Design the outer half of a small robot's gear case, which is also the swing arm of its left wheel; 3,000 are needed a year. Sizes run from the axle, x aft, y up, z outward from the motor's face. The inner half ends at z = 12 with a raised outer lip, 0.95 mm wide, to z = 13.1. Its outline is a belt round circles of radius 20.5 at the axle, 13.5 at (−44, 26), and 4 at (−39, −3) and (21.5, 0). It takes 2.2 mm screws at the last two points and at (−19, 25.5).

Steel gear pins end at z = 19: 2 mm at (−33.2, 21.4) and (−38.1, 10.5), 3 mm at (−22.3, 4.7). Their gears end at z = 11.8, 16.8 and 16.3. A bush on the axle, 7 mm across, has a 10 mm flange from z = 15 to 16, with a flat 4 mm above centre. The thick pin brings about 29 N, the bush 56 N, and a stop above the axle 28 N. Grease must stay in and dust out; nothing may pass z = 21.

This lid holds one end of the three gear pins and of the wheel's shaft, so it must keep the centres under load. I mould it in 30% glass-filled nylon, with walls of about 2 mm and 1° of draft, closing at z = 20.

A tongue fits inside the other half's lip with 0.1 mm clearance. It locates the lid and makes a stepped path against dust.

Three bosses reach to 0.2 mm from the gears' ends and limit their float. The pin holes are 0.05 mm over size and blind, ending at z = 19.1, so the pins are trapped and grease can't leak past them. The thick pin bears 29 / (3 × 2.5) = 3.9 MPa.

The bush presses into a 6.92 mm bore, and a lug 0.1 mm from its flat stops it turning. Counterbored cups sink the screw heads, so nothing stands proud of the outer face.

CAD program (build123d, mm):

```python
"""Left outer case."""

from functools import cache
from math import acos, atan2, cos, degrees, dist, radians, sin, tan
from build123d import *

WALL = 2.5
THIN = 2
DRAFT, FINE = 1, 0.6  # degrees on walls; on ribs, bosses and deep pockets
CLEAR_S = 2.5
CASE_SPLIT = 12
CASE_H = 20
CASE_LIP = 1.2
MOTOR_AT = (-44, 26)
CASE_SCREWS = [(-19, 25.5), (-39, -3), (21.5, 0)]
CASE_R_MOTOR, CASE_R_AXLE, CASE_R_SCREW = 13.5, 20.5, 4
STAGES = [(0.5, 12, 35, 0.3), (0.5, 14, 34, 0.2), (0.8, 12, 30, 0.3), (0.8, 15, 42, 0.2)]  # module, pinion, wheel, shift: 49.58 to 1
PINION_Z = [(3.5, 7.7), (7.5, 11.8), (11.8, 16.8), (4.3, 12.3)]
WHEEL_Z = [(4.5, 7.5), (8, 11.5), (12.3, 16.3), (4.5, 11)]
GEAR_PINS = [2, 2, 3]
GEAR_PIN_L = 18
END_PLAY = 0.2
SHAFT_TIP = 4
OUTER_BUSH = (SHAFT_TIP, 7, 10, 5)
BUSH_FLANGE, OUTER_SEAT = 1, 16


def polar(r, angle, centre=(0, 0)):
    return centre[0] + r * cos(radians(angle)), centre[1] + r * sin(radians(angle))


def bearing(a, b):
    return degrees(atan2(b[1] - a[1], b[0] - a[0]))


def lean(height, draft=FINE):
    return abs(height) * tan(radians(draft))


def plan(points, radius=0):
    """A polygon; a point's third number, or else radius, rounds its corner."""
    corners = [p[:2] for p in points]
    turning = sum(a[0] * b[1] - b[0] * a[1] for a, b in zip(corners, corners[1:] + corners[:1]))
    with BuildSketch() as sketch:
        Polygon(*(corners if turning > 0 else corners[::-1]), align=None)
        for p in points:
            if r := p[2] if len(p) > 2 else radius:
                fillet(sketch.vertices().sort_by_distance((*p[:2], 0))[0], r)
    return sketch.sketch


def rect(x0, x1, y0, y1, radius=0):
    return plan([(x0, y0), (x1, y0), (x1, y1), (x0, y1)], radius)


def tangent(a, b):
    """Direction of the outer normal of the line that touches circles a and b, going round anticlockwise."""
    return bearing(a[0], b[0]) - degrees(acos((a[1] - b[1]) / dist(a[0], b[0])))


def belt(circles, grow=0):
    """The outline of a belt round circles (centre, radius), which are listed anticlockwise."""
    normals = [tangent(a, b) for a, b in zip(circles, circles[1:] + circles[:1])]
    with BuildSketch() as sketch:
        with BuildLine():
            for k, (centre, r) in enumerate(circles):
                start, sweep_angle = normals[k - 1], (normals[k] - normals[k - 1]) % 360
                ThreePointArc(*(polar(r + grow, start + sweep_angle * f, centre) for f in (0, 0.5, 1)))
                next_centre, next_r = circles[(k + 1) % len(circles)]
                Line(polar(r + grow, normals[k], centre), polar(next_r + grow, normals[k], next_centre))
        make_face()
    return sketch.sketch


def block(sketch, root, tip, draft=DRAFT, mode=Mode.ADD):
    """Extrudes a plan from the level root to the level tip; it narrows on the way."""
    with BuildPart(mode=Mode.PRIVATE) as prism:
        extrude(sketch, amount=abs(tip - root), dir=(0, 0, 1), taper=draft)
    add((prism.part if tip > root else prism.part.mirror(Plane.XY)).moved(Pos(0, 0, root)), mode=mode)


def pocket(sketch, mouth, floor, draft=DRAFT):
    block(sketch, mouth, floor, draft, Mode.SUBTRACT)


def boss(d, root, tip, draft=FINE, mode=Mode.ADD):
    """A round boss, d across at its tip."""
    base, height = Plane((0, 0, root), z_dir=(0, 0, 1 if tip > root else -1)), abs(tip - root)
    add(Solid.make_cone(d / 2 + lean(height, draft), d / 2, height, base) if draft else Solid.make_cylinder(d / 2, height, base), mode=mode)


def bore(d, mouth, floor, draft=0):
    boss(d, mouth, floor, draft, Mode.SUBTRACT)


def centre_distance(stage):
    module, pinion, wheel, _ = STAGES[stage]
    return module * (pinion + wheel) / 2


def gear_centres():
    """Motor, the three cluster pins, axle."""
    third = polar(centre_distance(3), 168)
    second = polar(centre_distance(2), 160, third)
    a, b, c = centre_distance(0), centre_distance(1), dist(MOTOR_AT, second)
    first = polar(b, bearing(second, MOTOR_AT) - degrees(acos((b * b + c * c - a * a) / (2 * b * c))), second)
    return [MOTOR_AT, first, second, third, (0, 0)]


def cluster_span(k):
    levels = (*WHEEL_Z[k], *PINION_Z[k + 1])
    return min(levels), max(levels)


def bush_flat(outside):
    return outside / 2 + 0.5


def case_circles():
    top, low, rear = CASE_SCREWS
    return [((0, 0), CASE_R_AXLE), (rear, CASE_R_SCREW), ((0, 0), CASE_R_AXLE), (MOTOR_AT, CASE_R_MOTOR), (low, CASE_R_SCREW)]


def screw_cup():
    """The counterbore and hole for a screw that closes the case."""
    with BuildPart() as part:
        boss(4.6, CASE_H, CASE_SPLIT + WALL, DRAFT)
        boss(CLEAR_S, CASE_SPLIT + WALL, CASE_SPLIT, 0)
    return part.part


@cache
def make_left_outer_case():
    outline, pins, under = case_circles(), gear_centres()[1:4], CASE_H - THIN
    with BuildPart() as part:
        block(belt(outline), CASE_SPLIT + CASE_LIP, CASE_H)
        block(belt(outline, -1.05), CASE_SPLIT + CASE_LIP, CASE_SPLIT, 0)
        pocket(belt(outline, -THIN - 0.1), CASE_SPLIT, under)
        for at in CASE_SCREWS:  # cups sink the screws' heads
            with BuildPart(mode=Mode.PRIVATE) as cup:
                with Locations(at):
                    boss(7.6, under, CASE_SPLIT, DRAFT)
                block(belt(outline, -1.5), CASE_SPLIT, under, 0, Mode.INTERSECT)
            add(cup.part)
        with Locations(*CASE_SCREWS):
            add(screw_cup(), mode=Mode.SUBTRACT)
        for k, at in enumerate(pins):
            with Locations(at):
                boss(GEAR_PINS[k] + 2.6, under, cluster_span(k)[1] + END_PLAY)
                bore(GEAR_PINS[k] + 0.05, CASE_SPLIT, GEAR_PIN_L + 1.1)
        boss(OUTER_BUSH[1] + 4, under, OUTER_SEAT, DRAFT)
        bore(OUTER_BUSH[1] - 0.08, OUTER_SEAT, CASE_H)
        flat = bush_flat(OUTER_BUSH[1]) + 0.1
        block(rect(-3, 3, flat, flat + 1.8), under, OUTER_SEAT - BUSH_FLANGE + 0.2, 0)
    return part.part


result = make_left_outer_case()
```
